Two sprung castors steady a pallet truck beside its drive wheel. As the drive tyre wears, the truck sinks and the castors take too much of the load. A dealer then corrects their height once, by taking this part out.

- It lies between a flat steel pad above and the castor's top plate below.
- Castor plate: 100 x 100 mm, with four M8 threads on an 80 mm square. The screws come down through the pad.
- Correction: between 2.5 and 3.5 mm.
- Load: up to 3.9 kN, pressing straight through.
- Wet floors and dust. 400 a year.

The part only has to be flat, of known thickness, and removable. Sheet of 3.04 mm S235 falls in the middle of the correction asked for and needs no machining. It is laser cut and painted.

At 104 x 104 mm it reaches 2 mm past the castor's plate all round, so the whole plate is seated. The 3.9 kN then presses with well under 1 MPa, and thickness is settled by the tyre's wear alone.

Four 9 mm holes on the 80 mm square clear the M8 screws. They are closed holes, not slots: the shim cannot creep out if a screw loosens. The dealer takes out the four screws, lowers the castor, lifts the shim away and uses the same screws again. The corners are rounded to 10 mm.

CAD program (FreeCAD, mm):

```python
"""Castor shim."""

import FreeCAD as App
import Part
from FreeCAD import Vector

SHEET = 3.04
CLEAR = {3: 3.4, 4: 4.5, 5: 5.5, 6: 6.6, 8: 9, 10: 11, 12: 13.5}  # clearance holes
CASTOR_HOLES = 80


def grid_of(size, centre=(0, 0)):
    return [(centre[0] + i * size[0] / 2, centre[1] + j * size[1] / 2) for i in (-1, 1) for j in (-1, 1)]


def openings(d, *centres):
    return [Part.makeCylinder(d / 2, SHEET + 2, Vector(x, y, -1)) for x, y in centres]


def make_castor_shim():  # it comes out when the drive tyre has worn by its thickness
    shim = Part.makeBox(104, 104, SHEET, Vector(-52, -52, 0))
    corners = [e for e in shim.Edges if abs(e.CenterOfMass.z - SHEET / 2) < 0.01]
    shim = shim.makeFillet(10, corners)
    return shim.cut(openings(CLEAR[8], *grid_of((CASTOR_HOLES,) * 2)))


result = make_castor_shim()
Part.show(result)
```
